- Job: the first reduction in a servo's gear train, about 5.7 : 1 from the motor.
- Driven by a motor pinion with 9 teeth, module 0.3, 20 degrees, profile shift +0.4. Its axis is 9 mm away.
- Drives a coaxial pinion with 11 teeth, module 0.3, shift +0.4, fixed to this wheel. Over the 1 mm that enters the wheel, the pinion's tips are ground to 3.6 mm; above that they stand at 4.08.
- Reaches under a fixed post, through a window cut to 16.2 mm across about the wheel's axis, with 1.3 mm of height above the flange it runs on.
- Passes the output shaft on the side away from the motor. The shaft is 6 mm across there, and its axis is 11 mm from the wheel's.
- Motor torque is 22 mN m at stall and 7 mN m in lasting use; the wheel turns at up to 2,820 rpm.
- Greased and enclosed.
- Yearly need: 1,500.

Centres of 9 mm at module 0.3 give 60 teeth for the pair, so this wheel has 51. A shift of -0.4 balances the pinion's and keeps the centres; the tips come to 15.66 mm, 0.27 clear of the window and 0.17 clear of the output shaft.

The face is 1 mm, the length of the pinion's stub. At stall the teeth press with 0.022 / 0.00135 = 16 N, which gives about 1,250 MPa of contact stress, and about 700 in lasting use. Quenching the cut wheel would help, but a disc this thin would warp. I use 42CrMo4 as supplied, quenched and tempered to about 300 HB, turned, broached and hobbed, and leave its life to a test. Such steel bears about 750 MPa for long, so lasting use has little in hand, and stall is well over and must stay brief. If the teeth pit, the wheel gets nitrided: at about 500 C that hardens the teeth and hardly warps the disc.

The bore is 3.15 mm with eleven broached notches. They grip the stub's ground tips by 0.015 mm, which centres the wheel, and are 0.04 mm wider than its teeth, which leaves room for retaining compound. The teeth, not friction, carry the torque.

The model, in CadQuery:

```python
"""First wheel."""

import cadquery as cq
from math import acos, cos, pi, radians, sin, tan

STEEL_PRESS = 0.015
EDGE = 0.1  # broken edge


class Gear:
    def __init__(self, teeth, module, shift, topping=0):
        self.teeth = teeth
        self.module = module
        self.shift = shift
        self.topping = topping


PRESSURE_ANGLE, SHIFT, TOPPING, BACKLASH = 20, 0.4, 0.1, 0.01
FIRST_WHEEL = Gear(51, 0.3, -SHIFT)
FIRST_PINION = Gear(11, 0.3, SHIFT, TOPPING)
EYE_LEAD_IN = 0.1
EYE_PLAY = 0.04
FIRST_WHEEL_B = 1


def pitch_d(gear):
    return gear.module * gear.teeth


def tip_d(gear):
    return pitch_d(gear) + 2 * gear.module * (1 + gear.shift - gear.topping)


def root_d(gear):
    return pitch_d(gear) + 2 * gear.module * (gear.shift - 1.25)


def stub_d(pinion):
    """Where a pinion enters its wheel, its teeth are ground down to this, which leaves a shoulder."""
    return pitch_d(pinion) + pinion.module


def eye_d(pinion):
    """The wheel's bore, from which the notches for the pinion's teeth are broached."""
    return pitch_d(pinion) - 0.5 * pinion.module


def flank(gear, d, thinner):
    """The point of an involute flank at diameter d, for the tooth that lies on +x."""
    angle = radians(PRESSURE_ANGLE)
    roll = acos(min(1, pitch_d(gear) * cos(angle) / d))
    thickness = gear.module * (pi / 2 + 2 * gear.shift * tan(angle)) - thinner
    half = thickness / pitch_d(gear) + tan(angle) - angle - tan(roll) + roll
    return cq.Vector(d / 2 * cos(half), d / 2 * sin(half), 0)


def turned(point, angle):
    """The point, turned about the gear's axis by an angle in radians."""
    return cq.Vector(
        point.x * cos(angle) - point.y * sin(angle),
        point.x * sin(angle) + point.y * cos(angle),
        0,
    )


def toothed(gear, inner, outer, thinner=BACKLASH, flare=0.0):
    """A disc of diameter inner with the gear's teeth on it, out to diameter outer; flare: how far the root fillets spread."""
    foot = max(inner + 3 * flare, pitch_d(gear) * cos(radians(PRESSURE_ANGLE)))
    low, middle, high = (flank(gear, d, thinner) for d in (foot, (foot + outer) / 2, outer))
    side = [high, middle, low]
    if flare:
        heel = turned(low, 2 * flare / inner) * (inner / foot)
        fillet = cq.Edge.makeTangentArc(low, low * -1, heel)
        side += [fillet.positionAt(0.5), heel]

    # one tooth and the root after it: ends of arcs, alternating with points midway
    tip = cq.Vector(outer / 2, 0, 0)
    root = turned(cq.Vector(inner / 2, 0, 0), pi / gear.teeth)
    tooth = [cq.Vector(p.x, -p.y, 0) for p in reversed(side)] + [tip] + side + [root]
    points = [turned(p, 2 * pi * i / gear.teeth) for i in range(gear.teeth) for p in tooth]

    outline = cq.Workplane("XY").moveTo(points[0].x, points[0].y)
    for through, end in zip(points[1::2], points[2::2] + points[:1]):
        outline = outline.threePointArc((through.x, through.y), (end.x, end.y))
    return outline.close()


def eye(pinion):
    """Tight on the stub's ground tips, which centre the wheel; free on the flanks, where retaining compound fills the play."""
    return toothed(pinion, eye_d(pinion), stub_d(pinion) - STEEL_PRESS, BACKLASH - EYE_PLAY)


gear = FIRST_WHEEL
width = FIRST_WHEEL_B
its_pinion = FIRST_PINION

teeth = toothed(gear, root_d(gear), tip_d(gear) + 0.01, flare=0.25 * gear.module).extrude(width)
notches = eye(its_pinion).extrude(width)

result = (
    cq.Workplane("XY")
    .circle(tip_d(gear) / 2)
    .extrude(width)
    .faces("|Z")
    .edges()
    .chamfer(EDGE)
    .intersect(teeth)
    # leads the stub in, and clears the radius under its shoulder
    .faces(">Z")
    .workplane(origin=(0, 0, 0))
    .cskHole(eye_d(its_pinion) - 2 * EDGE, stub_d(its_pinion) + 2 * EYE_LEAD_IN, 90)
    .cut(notches)
)
```
